- Moving front half of a round floor robot's wall; it feels collisions.
- Datum: its own upright axis, floor z 0, ahead −x. It moves back 3 mm against two leaf springs, which press on its inner wall at y ±55.6, z 18.5 to 27.5. A push on a flank swings it up to 0.54 degrees about x −158, y 0. At rest the robot's centre is at x +1.
- Outside: radius 175 at z 18, 172.5 at z 73, top z 78. The fixed rear wall starts at x +8.
- Fixed, about the robot's centre: wall of radius 165.3 above z 30; ledge of radius 165.6, top z 75.6; deck edge of radius 161.
- Switch levers: x −147.8, y ±66.3, z 24. Stops: x −145, y ±64.8, up to z 21.
- A lower strip meets it at z 18. Six 2.6 mm screws at radius 168.8, ±22, 52 and 82 degrees from ahead, reach z 23.6.
- Flush panes, 1.2 mm thick: z 29.5 to 54, and down to z 22 from x −48 to their ends at x −30. Rubber strip: z 20 to 27, as far back as x −51.5.
- Sensors look out at z 42: y 0 and ±82.5, and x −50 on the right.
- Sills meet a 45 degree ramp through x −174.9, z 20.
- Impact 65 N. 50,000 a year.

A thin half ring must survive knocks and carry several inlays, so I mould it in PC-ABS with a 2.6 mm wall. The recesses for panes and rubber strip are 1.2 mm deep and leave 1.4 mm behind them.

The ends stop at x +3. That leaves 5 mm to the rear wall and 2 mm after a full push. On top, a lip reaches in to radius 163.6 and lies 0.2 mm over the ledge, which carries the bumper if someone leans on it. Pushed in, the lip still clears the deck by 0.6 mm.

Six bosses take the strip's screws in 2.05 mm holes, 7 mm deep, and ribs tie them to the wall. The two at 22 degrees carry fingers that end at x −148. They stand 0.2 mm off the levers at rest and meet the stops after 3 mm, so the switches don't take the impact.

Sensor openings are 18 x 9 mm. Slides form them with the recesses. The nose is cut at 45 degrees below z 20 for sills.

CAD program (CadQuery, mm):

```python
"""Bumper."""

from math import cos, radians, sin
import cadquery as cq

DRAFT = 1
DEEP_DRAFT = 0.6  # tall walls, ribs and towers
PILOT = {1.7: 1.35, 2.2: 1.75, 2.6: 2.05, 2.9: 2.3}  # cored holes for thread-forming screws
BODY_R = 175
SKIRT_Z = 18  # the widest line
SHOULDER_Z, KNEE_Z = 73, 72.3  # where the wall turns in, outside and inside
LEAN = 2.5 / (SHOULDER_Z - SKIRT_Z)  # the side wall leans in
RIM_R = 169
DECK_Z = 78
SHELL_TOP = 75.6
BUMPER_X = -1
BUMPER_END = 3
BUMPER_WALL = 2.6
BUMPER_LIP_R = 163.6
STEP = 20  # the highest threshold: a 45 degree lead-in starts there on the bumper's nose and goes on below it as a fixed ramp
STRIP_SCREW_R = 168.8
STRIP_SCREWS = (-82, -52, -22, 22, 52, 82)  # bearings
STRIP_BOSS_TOP = 27
WINDOW_T = 1.2
WINDOW_Z = (29.5, 54)
WINDOW_STEP_Z = 22
WINDOW_END, WINDOW_STEP, RUB_END = -30, -48, -51.5  # x of each end
RUB_Z = (20, 27)
FENCE_TOP = 38
PUSHER_X = -149
IR_AT = [(158, a, FENCE_TOP) for a in (0, 28.5, -28.5)] + [(159, -73, FENCE_TOP)]  # radius, bearing, seat


def spot(r, bearing):
    return -r * cos(radians(bearing)), -r * sin(radians(bearing))


def skin(z):
    """Radius of the side wall at a height."""
    return BODY_R - (z - SKIRT_Z) * LEAN


def outline(*corners):
    """A polygon; a corner's third number is its radius."""
    points = [c[:2] for c in corners]
    sketch = cq.Sketch().polygon(points + points[:1])
    for x, y, radius in (c for c in corners if len(c) > 2):
        sketch = sketch.reset().vertices(cq.selectors.NearestToPointSelector((x, y, 0))).fillet(radius)
    return sketch.reset()


def block(x0, x1, y0, y1, z0, z1, draft=DRAFT):
    """A rectangle at z0, drawn to z1 and narrowing by the draft."""
    return (
        cq.Workplane("XY", origin=((x0 + x1) / 2, (y0 + y1) / 2, z0))
        .rect(abs(x1 - x0), abs(y1 - y0))
        .extrude(z1 - z0, taper=draft)
    )


def spun(*corners, first=0, last=360):
    """A profile of (r, z) turned about z between two bearings."""
    return (
        cq.Workplane("XZ")
        .placeSketch(outline(*corners))
        .revolve(last - first, (0, 0, 0), (0, 1, 0))
        .rotate((0, 0, 0), (0, 0, 1), 180 + first)
    )


def across(sketch, half_width):
    """A sketch of (x, z) drawn to both sides."""
    return cq.Workplane("XZ").placeSketch(sketch).extrude(half_width, both=True)


def layer(deep, proud, first=-89, last=89):
    """A layer of the bumper's face, from deep under it to proud of it."""
    return spun((skin(10) - deep, 10), (skin(10) + proud, 10), (skin(60) + proud, 60), (skin(60) - deep, 60), first=first, last=last)


def window_outline():
    """The window from the side."""
    low, high = WINDOW_Z
    return across(
        outline(
            (-200, low),
            (WINDOW_STEP, low, 0.8),
            (WINDOW_STEP, WINDOW_STEP_Z, 1),
            (WINDOW_END, WINDOW_STEP_Z, 1),
            (WINDOW_END, high, 1),
            (-200, high),
        ),
        200,
    )


def rub_outline():
    low, high = RUB_Z
    return across(outline((-200, low), (RUB_END, low, 0.8), (RUB_END, high, 0.8), (-200, high)), 200)


def sensor_windows():
    """Openings behind the dark window."""
    front = (
        cq.Workplane("YZ")
        .workplane(offset=-BODY_R - 5)
        .pushPoints([(spot(BODY_R - 2, a)[1], z + 4) for r, a, z in IR_AT if abs(a) < 45])
        .rect(18, 9)
        .extrude(BODY_R + 5 - 140)
        .edges("|X")
        .fillet(3)
    )
    side = (
        cq.Workplane("XZ")
        .workplane(offset=-BODY_R - 5)
        .pushPoints([(spot(BODY_R - 2, a)[0], z + 4) for r, a, z in IR_AT if 45 < -a < 90])
        .rect(18, 9)
        .extrude(BODY_R + 5 - 150)
        .edges("|Y")
        .fillet(3)
    )
    return front, side


def lead_in(x, top):
    """All that lies below a height and ahead of a 45 degree slope which meets the floor at x."""
    return across(outline((-200, 0), (x, 0), (x - top, top), (-200, top)), 100)


def nose_slope():
    return lead_in(STEP - skin(STEP), STEP + 5)


BUMPER_INSIDE = [(RIM_R - 1.1, SHELL_TOP + 0.2)] + [(skin(z) - BUMPER_WALL, z) for z in (KNEE_Z, SKIRT_Z)]

screws = [spot(STRIP_SCREW_R, a) for a in STRIP_SCREWS]

bumper = spun(
    (BODY_R, SKIRT_Z),
    (skin(SHOULDER_Z), SHOULDER_Z, 5),
    (RIM_R, DECK_Z, 2.5),
    (BUMPER_LIP_R + 0.8, DECK_Z),
    (BUMPER_LIP_R, DECK_Z - 0.6),
    (BUMPER_LIP_R, SHELL_TOP + 0.2),
    *BUMPER_INSIDE,
    first=-95,
    last=95,
)
bumper = bumper.intersect(block(-200, BUMPER_END, -200, 200, SKIRT_Z, DECK_Z + 1, DEEP_DRAFT))

# screw bosses; two of them carry the fingers that press the switches
bumper = bumper.union(
    cq.Workplane("XY", origin=(0, 0, STRIP_BOSS_TOP))
    .pushPoints(screws)
    .circle(5.8 / 2)
    .extrude(SKIRT_Z - STRIP_BOSS_TOP, taper=DRAFT)
)
rib = block(BUMPER_WALL - BODY_R - 0.6, -STRIP_SCREW_R, -2, 2, STRIP_BOSS_TOP, SKIRT_Z)
for a in STRIP_SCREWS:
    bumper = bumper.union(rib.rotate((0, 0, 0), (0, 0, 1), a))
finger_end = PUSHER_X - BUMPER_X
for x, y in screws[2:4]:
    bumper = bumper.union(block(x, finger_end, y - 1.5, y + 1.5, STRIP_BOSS_TOP, SKIRT_Z, DEEP_DRAFT))
    bumper = bumper.union(block(finger_end - 2, finger_end, y, y + 5 * y / abs(y), STRIP_BOSS_TOP, SKIRT_Z, DEEP_DRAFT))
bumper = bumper.cut(
    cq.Workplane("XY", origin=(0, 0, SKIRT_Z)).pushPoints(screws).circle(PILOT[2.6] / 2).extrude(7)
)

bumper = bumper.cut(layer(WINDOW_T, 1).intersect(window_outline()))
bumper = bumper.cut(layer(WINDOW_T, 1).intersect(rub_outline()))
for opening in sensor_windows():
    bumper = bumper.cut(opening)
bumper = bumper.cut(nose_slope())

result = bumper
```
